Raise a drone's rotor motor above the tip of its arm. Heights are from the tip's flat top, x runs along the arm, and the origin is the rotor's axis.

- Tip: M3 threaded inserts at x = ±35.5, y = ±7 mm, and a centring ring 57 mm in outside diameter, 2 mm high. The tip is 68 mm wide, but its upper edges are rounded to 3 mm, which leaves a flat 62 mm wide.
- Motor: 63 mm in diameter, seated at 20.5 mm. Its 19.9 mm pilot reaches 1.5 mm below the seat and its shaft end 4 mm. Four M3 threads on a 30 mm circle, at 45 degrees, open downward.
- The motor's air openings lie in its underside between radii of 19.5 and 28.5 mm; don't close them entirely.
- Motor and mount should come off the arm together, with a key from above.
- Load: 33 N upward and 1.0 N m about the axis.
- Every gram counts at the end of an arm.
- 400 a year, used outdoors.

Weight at the arm's end matters most, so this is a thin hollow drum in 6061, milled outside from a block and then hollowed from below. The walls are 1.2 mm and the top 2 mm. The load is small: 33 N over four screws is about 8 N each.

The drum is 60 mm across up to 16 mm, then 52 mm. The narrower neck leaves the motor's air openings free between radii of 26 and 28.5 mm. Two 9 mm windows let air through the drum itself.

A 20 mm hole takes the motor's pilot and clears the shaft end. The motor's screws go in from inside the drum, before it is fitted. The 57.6 mm bore then drops over the tip's ring with 0.3 mm to spare on each side.

The foot is 3 mm thick and 81 x 24 mm over its ears. Its screws lie 36.2 mm from the axis, so their heads clear the 63 mm motor and a key reaches them from above.

The part in CadQuery (millimetres):

```python
"""Motor mount."""

import math
import cadquery as cq


def circle_of(count, radius, start=0):
    """Points evenly round a circle, the first at the angle start."""
    turns = [math.radians(start + 360 * k / count) for k in range(count)]
    return [(radius * math.cos(a), radius * math.sin(a)) for a in turns]


def corners(x, y):
    return [(x, y), (-x, y), (-x, -y), (x, -y)]


CLEAR = {2: 2.2, 2.2: 2.5, 2.5: 2.8, 2.9: 3.3, 3: 3.4, 4: 4.5}
MOUNT_D, MOUNT_NECK_D, MOUNT_H, MOUNT_SHOULDER, MOUNT_WALL, MOUNT_TOP = 60, 52, 20.5, 16, 1.2, 2
MOUNT_EAR, MOUNT_EAR_T, MOUNT_WINDOW, MOUNT_WINDOW_Z = (81, 24), 3, 9, 8.5
MOUNT_SCREWS = corners(35.5, 7)
MOTOR_PILOT_D = 20
MOTOR_SCREWS = circle_of(4, 15, 45)


def cylinder(diameter, height):
    """Standing on the XY plane, about z."""
    return cq.Workplane("XY").circle(diameter / 2).extrude(height)


foot = (
    cq.Workplane("XY")
    .rect(*MOUNT_EAR)
    .extrude(MOUNT_EAR_T)
    .edges("|Z")
    .fillet(5)
    .union(cylinder(MOUNT_D, MOUNT_EAR_T))
    .edges("|Z")
    .filter(lambda e: abs(math.hypot(e.Center().x, e.Center().y) - MOUNT_D / 2) < 0.01)
    .fillet(4.5)
    .faces(">Z")
    .workplane(origin=(0, 0, 0))
    .pushPoints(MOUNT_SCREWS)
    .hole(CLEAR[3])
)

window = (
    cq.Workplane("YZ", origin=(0, 0, MOUNT_WINDOW_Z))
    .circle(MOUNT_WINDOW / 2)
    .extrude(MOUNT_D / 2 + 1, both=True)
)

mount = (
    foot
    .union(cylinder(MOUNT_D, MOUNT_SHOULDER))
    .union(cylinder(MOUNT_NECK_D, MOUNT_H))
    .cut(cylinder(MOUNT_D - 2 * MOUNT_WALL, MOUNT_SHOULDER - MOUNT_WALL))
    .cut(cylinder(MOUNT_NECK_D - 2 * MOUNT_WALL, MOUNT_H - MOUNT_TOP))
    .cut(cylinder(MOTOR_PILOT_D, MOUNT_H))
    .cut(cq.Workplane("XY").pushPoints(MOTOR_SCREWS).circle(CLEAR[3] / 2).extrude(MOUNT_H))
    .cut(window)  # cooling air
)

result = mount
```
